Job: take the drive into the last pinion of a servo's gear train, at 0.7 N·m when the servo stalls. Stalls happen often in use, and a stripped tooth ends the servo's life.

The driving pinion is hardened steel: 10 teeth, module 0.4, 20°, profile shift +0.4, with its axis 9.6 mm away. The ratio is 3.8:1. Play here shows at the output, so keep it small.

The last pinion, also hardened, shares this wheel's axis. It has ground stub teeth 5.95 mm across and 2.35 mm long, above a shoulder, and its end face must stand proud as the thrust face.

Heights from the top of the output wheel, which turns underneath: shoulder at 0.4, lid at 3.0 mm. The output's shaft, 6.05 mm across, stands 11 mm from this axis, and the wheel must pass it when lowered in.

100,000 a year; greased.

Thirty-eight teeth give the ratio. Shifted by −0.4, they match the pinion on standard centres. The tips are 15.7 mm across and pass the output shaft with 0.13 mm to spare. Each tooth is thinned by only 0.025 to keep the play small.

Stall puts 0.7 / 0.0076 = 92 N on the teeth. With a 2.2 mm face that is 92 / (2.2 × 0.4) = 105 MPa before the form factor, and an estimated 365 MPa at the root. Soft brass would not last at that, so the wheel is 16MnCr5, turned, hobbed and case-hardened.

It fills 0.4 to 2.6 mm of the height, which leaves 0.4 on the lid side and lets the pinion's end stand 0.15 proud.

Stubs can't bite into a hardened bore. So the bore is ground after hardening to 5.93, and the fit is only 0.02 tight. The edge where the stubs enter has a 0.1 chamfer.

The part in CadQuery (millimetres):

```python
"""Third wheel, drawn upside down: z = 0 is the face toward the lid, 2.6 above the output wheel; the face at z = 2.2, where the stubs enter, rests on the pinion's shoulder."""

from math import acos, cos, pi, radians, sin, tan
import cadquery as cq

THIRD_WHEEL = (0.4, 38, -0.4, 0.025)
PRESSURE_ANGLE = 20
THIRD_FACE = 2.2
THIRD_STUB = 5.95
BREAK = 0.1
HARD_STUB_TIGHT = 0.02


def tip_radius(gear):
    module, count, shift, _ = gear
    return module * (count / 2 + 1 + shift)


def teeth(gear):
    """Outline of involute teeth, the first tooth on +X."""
    module, count, shift, backlash = gear
    pressure, pitch = radians(PRESSURE_ANGLE), module * count / 2
    base, root, tip = pitch * cos(pressure), pitch - module * (1.25 - shift), tip_radius(gear)
    thickness = module * (pi / 2 + 2 * shift * tan(pressure)) - backlash

    def flank(r, tooth, side):
        roll = acos(min(base / r, 1))
        a = 2 * pi * tooth / count + side * (thickness / (2 * pitch) + tan(pressure) - pressure - tan(roll) + roll)
        return r * cos(a), r * sin(a)

    foot = max(base, root)
    middle = (foot + tip) / 2
    outline = cq.Workplane("XY").moveTo(*flank(root, 0, -1))
    for k in range(count):
        if root < foot:
            outline = outline.lineTo(*flank(foot, k, -1))
        outline = (
            outline.threePointArc(flank(middle, k, -1), flank(tip, k, -1))
            .threePointArc((tip * cos(2 * pi * k / count), tip * sin(2 * pi * k / count)), flank(tip, k, 1))
            .threePointArc(flank(middle, k, 1), flank(foot, k, 1))
        )
        if root < foot:
            outline = outline.lineTo(*flank(root, k, 1))
        outline = outline.threePointArc(flank(root, k + 0.5, 0), flank(root, k + 1, -1))
    return outline.close()


gear = THIRD_WHEEL
face = THIRD_FACE
hole = THIRD_STUB - HARD_STUB_TIGHT

result = (
    teeth(gear)
    .extrude(face)
    .faces(">Z")
    .workplane(origin=(0, 0, face))
    .hole(hole)
    .edges(cq.selectors.NearestToPointSelector((0, 0, face)))
    .chamfer(BREAK)
)
```
